- Holds the cleaning water of a window robot: 40 ml or more, with some detergent.
- Datum: glass at z = 0, robot's centre at x = y = 0, y forward; mm.
- A separate lid, 1.6 thick, closes the front and carries two spray nozzles at x = ±36. The nozzles point forward and 20° down toward the glass; the lid is square to them. Its outer face passes through y = 91.4 at z = 31.5.
- The lid's joint must be watertight in every attitude.
- Below: chassis ribs at z = 18. Fixing posts at (±62.5, 81), with tops at z = 26.
- Behind: a battery holder up to y = 65.
- Above: leads from z = 45.2. To the sides: free up to x = ±69.
- Volume: 30,000 a year.

The lid's tilt sets the shape: a tray whose open rim slants by 20°, so the nozzles sit square on a flat lid and still aim at the glass.

The tray is 116 mm wide and stands from z = 18 to 45, with its back at y = 66. Inside the 1.6 mm walls that gives about 113 × 24 × 22 mm, or just under 60 ml, and some 55 ml after rounded corners and wicks.

It is injection moulded in ABS, which welds to a lid of the same plastic. A weld needs no gasket and stays tight in any attitude. The walls taper by 0.6° toward the back, so the core pulls out through the rim.

Two ears, 2 mm thick, rest on the fixing posts, and the floor lies on the ribs. The ears' screw holes run across the mould's opening direction, so one slide forms them.

The part in FreeCAD (millimetres):

```python
"""Tank. A tray of 55 ml, whose slanting rim aims the nozzles at the glass."""

import math
import FreeCAD as App
import Part
from FreeCAD import Vector

WALL = 2
THIN_WALL = 1.6
LEAST_DRAFT = 0.6
WALL_FILLET = 0.9
MEDIUM = dict(d=2.6, length=8, head=4.9, high=2.2, pilot=2.1, clear=3, boss=5.6)
TANK_W, TANK_BACK, TANK_Z, TANK_TOP, TANK_R = 116, 66, 18, 45, 4
SPRAY_TILT = 20
SPRAY_Y = 91.4
SPRAY_Z = 31.5
TANK_EAR_Z, TANK_SCREWS = 26, [(side * 62.5, 81) for side in (1, -1)]


def lean(height, degrees=LEAST_DRAFT):
    return abs(height) * math.tan(math.radians(degrees))


FILLER = App.Placement(Vector(0, SPRAY_Y, SPRAY_Z), App.Rotation(Vector(1, 0, 0), -90 - SPRAY_TILT))


def rectangle(x0, x1, y0, y1, z, radius=0):
    if not radius:
        return Part.makePolygon([Vector(x0, y0, z), Vector(x1, y0, z), Vector(x1, y1, z), Vector(x0, y1, z), Vector(x0, y0, z)])
    r, up = radius, Vector(0, 0, 1)
    return Part.Wire([
        Part.makeLine(Vector(x0 + r, y0, z), Vector(x1 - r, y0, z)),
        Part.makeCircle(r, Vector(x1 - r, y0 + r, z), up, 270, 360),
        Part.makeLine(Vector(x1, y0 + r, z), Vector(x1, y1 - r, z)),
        Part.makeCircle(r, Vector(x1 - r, y1 - r, z), up, 0, 90),
        Part.makeLine(Vector(x1 - r, y1, z), Vector(x0 + r, y1, z)),
        Part.makeCircle(r, Vector(x0 + r, y1 - r, z), up, 90, 180),
        Part.makeLine(Vector(x0, y1 - r, z), Vector(x0, y0 + r, z)),
        Part.makeCircle(r, Vector(x0 + r, y0 + r, z), up, 180, 270),
    ])


def pull(x0, x1, y0, y1, start, end, radius=0, draft=LEAST_DRAFT):
    """Extrudes a rectangle from one height to another; it narrows on its way by the draft."""
    d = lean(end - start, draft)
    wide = rectangle(x0, x1, y0, y1, start, radius)
    narrow = rectangle(x0 + d, x1 - d, y0 + d, y1 - d, end, radius - d if radius else 0)
    return Part.makeLoft([wide, narrow], True, True)


def fillet_top(piece, z, radius):
    return piece.makeFillet(radius, [e for e in piece.Edges if abs(e.CenterOfMass.z - z) < 0.001])


TANK_VIEW = App.Placement(Vector(0, 0, 0), App.Rotation(Vector(1, 0, 0), 90))  # the tank is drawn from behind: y is the robot's z, and z its -y
TANK_RIM = TANK_VIEW.inverse() * FILLER * App.Placement(Vector(0, 0, -THIN_WALL), App.Rotation())


def tank_block(end, inward=0):
    return pull(inward - TANK_W / 2, TANK_W / 2 - inward, TANK_Z + inward, TANK_TOP - inward, front, end, TANK_R - inward)


front = -SPRAY_Y - 4
tank = fillet_top(tank_block(-TANK_BACK), -TANK_BACK, WALL_FILLET + THIN_WALL)
ears = []
for x, y in TANK_SCREWS:
    d = lean(front + y)
    ears.append(pull(x - 5.5, x + 5.5, TANK_EAR_Z - d, TANK_EAR_Z + WALL + d, front, 4.5 - y))
tank = tank.multiFuse(ears).removeSplitter()

inside = fillet_top(tank_block(-TANK_BACK - THIN_WALL, THIN_WALL), -TANK_BACK - THIN_WALL, WALL_FILLET)
tank = tank.cut(inside)

below_rim = Part.makeBox(2 * TANK_W, 2 * TANK_W, TANK_TOP, Vector(-TANK_W, -TANK_W, 0))
tank = tank.cut(below_rim.transformed(TANK_RIM.toMatrix()))

for x, y in TANK_SCREWS:
    tank = tank.cut(Part.makeCylinder(MEDIUM["clear"] / 2, WALL + 2, Vector(x, TANK_EAR_Z - 1, -y), Vector(0, 1, 0)))

result = tank.removeSplitter()
Part.show(result)
```
